- A layer of the toothed rotor in a three-phase stepper motor with a 1.2 degree full step.
- The rotor has four iron halves, each 12 mm long. A ring magnet, 40 mm outside and 20 mm inside, lies between the halves of each pair, whose teeth must stand half a pitch apart.
- All 960,000 sheets a year should be alike.
- Datum: shaft axis. The shaft is 19.85 mm across with one groove, 3 mm wide and 1.2 mm deep. Halves go on by hand and are bonded.
- The stator's bore is 50 H7, with 0.1 mm of air wanted all round. Its teeth are about 1.1 mm wide.
- The teeth pass up to 4.2 N m on to the shaft.

Six full steps make one tooth pitch, so 1.2 degrees gives 50 teeth at 7.2 degrees.

The half-pitch offset could come from two sheet shapes or two grooves in the shaft. I get it from one tab in the bore, set a quarter pitch off a tooth. Turn a half over and its teeth move to the other side of the tab, half a pitch from its partner's. One die then serves all the halves.

The sheet is 0.5 mm M400-50A, 24 to a half. Once ground, the teeth are 1.18 mm wide at the tip, close to the stator's, and the gaps between them narrow from 1.95 to 1.6 mm over 1.3 mm of depth, so each tooth is thicker at its root.

The 19.9 mm bore slides on with 0.05 mm of play. The tab, 2.95 mm wide and 1 mm high, keys the torque. The outside is ground to 49.8 h6 once the halves are bonded on the shaft, as the air gap allows no stacking error. A sheet punched at 49.8 mm would leave nothing to grind, so the die punches it at 50 mm, with 0.1 mm of stock all round.

The part in build123d (millimetres):

```python
"""Rotor sheet. The tab lies a quarter pitch off the teeth: a half that is turned over stands half a pitch off its partner."""

from build123d import *

SHEET_T = 0.5
BORE_D, AIR_GAP = 50, 0.1
ROTOR_TEETH, ROTOR_D, ROTOR_BORE = 50, BORE_D - 2 * AIR_GAP, 19.9
GAP_W, GAP_ROOT_W, GAP_DEPTH = 1.95, 1.6, 1.3  # leaves teeth of 0.38 pitch
TAB_W, TAB_H = 2.95, 1


def tooth_gap(width, root, depth):
    """A gap between two teeth; its mouth lies on x = 0 and its root at x = depth."""
    outside = (2 * width - root) / 2
    with BuildSketch() as gap:
        with BuildLine():
            Polyline(*[(-depth, -outside), (depth, -root / 2), (depth, root / 2), (-depth, outside)][::1 if depth > 0 else -1], close=True)
        make_face()
    return gap.sketch


ROTOR_GAP = tooth_gap(GAP_W, GAP_ROOT_W, -GAP_DEPTH)
stock = 0.1  # left on the radius, and ground off once the halves are bonded on the shaft

with BuildPart() as sheet:
    with BuildSketch():
        Circle(ROTOR_D / 2 + stock)
        with PolarLocations(ROTOR_D / 2, ROTOR_TEETH, 90 / ROTOR_TEETH):
            add(ROTOR_GAP, mode=Mode.SUBTRACT)
        Circle(ROTOR_BORE / 2, mode=Mode.SUBTRACT)
        with Locations((ROTOR_BORE / 2, 0)):
            Rectangle(2 * TAB_H, TAB_W)
    extrude(amount=SHEET_T)

result = sheet.part
```
